- Job: the hinge pin of a small iron armature, which a fault current pulls against a U-shaped iron yoke to trip a circuit breaker.
- Yoke: two 4 mm legs, 35 mm apart inside and 43 mm over their outsides, each with a 4.0 mm hole. The pin stays fixed in them for good.
- Armature: two 4 mm ears between the legs, centred 11 mm either side of the middle, with 4.2 mm holes. It turns 9 degrees and must swing freely. Loose spacers fill the rest but for 1 mm.
- The pin goes in from one side, once armature and spacers are in place.
- Magnetism: the field should cross the working gap between armature and yoke, not leak through the hinge.
- Load: at most 170 N across the pin, shared by the two ears.
- Dry indoor air, no maintenance.
- Yearly need: 18,000.

A steel pin would bridge the yoke's legs and the armature's ears and carry field past the working gap. I use C260 brass, which is non-magnetic and soft enough to head and rivet cold.

The shank is 4 mm thick and, once riveted, 43 mm long, the width over the yoke's legs. A formed head, 6.5 mm across and 1.4 mm high, stops against one leg. The other end is riveted over to about 6 mm once the pin is through, so no clip or thread can work loose. The program draws the pin as riveted. It must be made with a plain shank 45.25 mm long: the riveted head, 6 mm across and 1 mm high, takes 28.3 mm³, which is 2.25 mm of the 4 mm shank.

The shank has one diameter throughout, so it slides through both legs, both ears and the spacers from one side. The ears' 4.2 mm holes leave 0.2 mm for free turning.

Each ear puts 85 N on the pin, 6.5 mm from the nearest leg. That bends it with 85 x 6.5 / 6.3 = 88 MPa, which brass carries easily.

CAD program (FreeCAD, mm):

```python
"""Armature pin, drawn as riveted in the yoke; before that its thin end is plain and longer.

The pin lies along z. The yoke's legs have their outer faces at z = 0, under which lies the riveted head, and at z = 43, where the formed head begins; the middle of the yoke is at z = 21.5.
"""

import FreeCAD as App
import Part
from FreeCAD import Vector

PIN_HEAD = 1
RIVET_SPREAD = 2
MAGNET_HALF = 17.5
MAGNET_T = 4
CLAPPER_HOLES = (4, 4.2)
ARMATURE_PIN = [(CLAPPER_HOLES[0], 2 * (MAGNET_HALF + MAGNET_T)), (6.5, 1.4)]
lengths = ARMATURE_PIN

stud = Part.makeCylinder((lengths[0][0] + RIVET_SPREAD) / 2, PIN_HEAD, Vector(0, 0, -PIN_HEAD))
z = 0
for d, length in lengths:
    stud = stud.fuse(Part.makeCylinder(d / 2, length, Vector(0, 0, z)))
    z += length

result = stud.removeSplitter()
Part.show(result)
```
